Please design the finger lever of a one-handed grease gun. Datum: its upper rivet, with the grip's axis 61.5 mm behind it. The grip is a vertical 38 mm tube.

At the upper rivet the lever holds a link 8.9 mm wide. The piston's rivet lies 14 mm in front and 35 mm below; the piston's head is 9.2 mm across. Both rivets are 5 mm and turn. The piston pushes back with 760 N, and the user should need no more than 250 N at the lever's end.

The lever swings 22.5 degrees and must not hit the grip. Its opening must end against two tails on the link, 2.95 to 4.45 mm from the middle plane, whose rear edges lie 1.5 mm in front of the datum and reach 15 mm below it. A straight 10.3 mm tube to the gun's front outlet must pass through the lever from front to back, its axis in the middle plane, 20 mm below the datum. 50,000 a year.

The tip is about 150 mm below the upper rivet, a ratio of 150/35 = 4.3, falling to 4.1 closed. That makes 760 / 4.1 = 185 N.

I press the lever from 1.5 mm S355 strip as a trough, round side to the fingers, widening from 12.6 mm at the fork to 17 mm at the grip. The front is open at the top, so two cheeks, 9.6 mm apart, take link and piston. They bulge 1 mm each side where the tube passes. Near the knee the trough is only about 13 mm deep; 185 N × 80 mm over a section modulus of roughly 90 mm³ gives 165 MPa, well within the steel.

The stop is a dent in each cheek, reaching in to 3.2 mm from the middle, with its front edge sheared square against the link's tail. The dents are made after riveting, since they trap the tails. Blanked, formed, pierced and zinc plated.

CAD program (CadQuery, mm):

```python
"""Lever. Once it is riveted, its cheeks are dented in behind the link's tails: that ends the return stroke.

The origin is on the grip's axis, 59 mm below the upper rivet (TOP_PIN, as y and z); z points up and the fingers are at -y."""

from math import radians, tan
import cadquery as cq

RIVET_HOLE = 5.2
PUMP_Z = 24
TOP_PIN = (-61.5, 59)
PISTON_PIN = (-75.5, PUMP_Z)
SHEET = 1.5
STOP_Y, DENT_X, DENT_Z, DENT_SLOPE = -63, 4.7, (45, 47), 35  # the link's tails bear on a dent in each cheek of the lever
FORK_W, FORK_EYE, GRIP_W = 12.6, 9.2, 17
BULGE, BULGE_Z = 1, (29, 31.5, 47, 50)  # room for a rigid tube to the front outlet
SPINE, KNEE_R = ((-114.5, BULGE_Z[0]), (-69.5, -17.5), (-92, -98)), 18
LEVER_EDGE = ((-69.5, 63), (-85.5, 30, 40), (-102, 5), (-102, -87), (-80, -95, 4), (-62, -45, 120), (-55.5, -18, 38),
              (-75, 10.5, 3), (-64.5, 14, 6), (-64.5, 24, 6), (-66, 27, 3), (-60, 42, 6), (-60.5, 49, 2), (-57.5, 51.5))


def outline(*corners):
    """A sketch from corners (u, v), or (u, v, radius) where they are rounded."""
    points = [c[:2] for c in corners]
    face = cq.Sketch().polygon(points + points[:1])
    for u, v, radius in (c for c in corners if len(c) == 3):
        face = face.reset().vertices(cq.selectors.NearestToPointSelector((u, v, 0))).fillet(radius)
    return face.reset()


def grip_width(z):
    share = min(max((9 - z) / 36, 0), 1)
    return FORK_W + (GRIP_W - FORK_W) * share**2 * (3 - 2 * share)


def lever_form(inset, back=-45):
    """The lever's trough before it is trimmed: its outside, or inset by the sheet its inside."""
    spine = cq.Wire.makePolygon([cq.Vector(*p) for p in SPINE]).fillet(KNEE_R)
    w, (z0, z1, z2, z3) = FORK_W / 2 - inset, BULGE_Z
    sections = []
    for k in range(25):
        (y, z, _), slant = spine.positionAt(k / 24).toTuple(), 1 / abs(spine.tangentAt(k / 24).y)
        half = grip_width(z) / 2 - inset
        middle = y + (inset + half) * slant
        sections.append(
            cq.Workplane("XY", origin=(0, 0, z))
            .moveTo(-half, middle)
            .ellipseArc(half, half * slant, 180, 360)
            .lineTo(half, back)
            .lineTo(-half, back)
            .close()
            .val()
        )
    form = cq.Workplane(obj=cq.Solid.makeLoft(sections)).faces(">Z").wires().toPending().extrude(45)
    bulge = (
        cq.Workplane("XZ", origin=(0, back, 0))
        .polyline([(w, z0), (w + BULGE, z1), (w + BULGE, z2), (w, z3), (-w, z3), (-w - BULGE, z2), (-w - BULGE, z1), (-w, z0)])
        .close()
        .extrude(back + 100 - inset)
    )
    return form.union(bulge)


def dents(inset):
    """What the two dents take from the trough's outside, or inset by the sheet from its inside; their front edges are sheared square."""
    x, out, slope = DENT_X - inset, GRIP_W / 2, radians(DENT_SLOPE)
    low, high, ramp = DENT_Z[0] - inset * tan(slope / 2), DENT_Z[1] + inset * tan(slope / 2), (out - x) / tan(slope)
    return (
        cq.Workplane("XZ", origin=(0, STOP_Y, 0))
        .polyline([(x, low), (out, low - ramp), (out, high + ramp), (x, high)])
        .close()
        .extrude(-FORK_EYE)
        .mirror("YZ", union=True)
    )


dented = True

outside, inside = lever_form(0), lever_form(SHEET, -44)
if dented:
    outside, inside = outside.cut(dents(0)), inside.cut(dents(SHEET))

side = (
    cq.Workplane("YZ")
    .placeSketch(outline(*LEVER_EDGE))
    .extrude(GRIP_W, both=True)
    .pushPoints([TOP_PIN])
    .circle(FORK_EYE)
    .extrude(GRIP_W, both=True)
    .pushPoints([TOP_PIN, PISTON_PIN])
    .circle(RIVET_HOLE / 2)
    .extrude(GRIP_W, both=True, combine="cut")
)
lever = outside.cut(inside).intersect(side)

result = lever
```
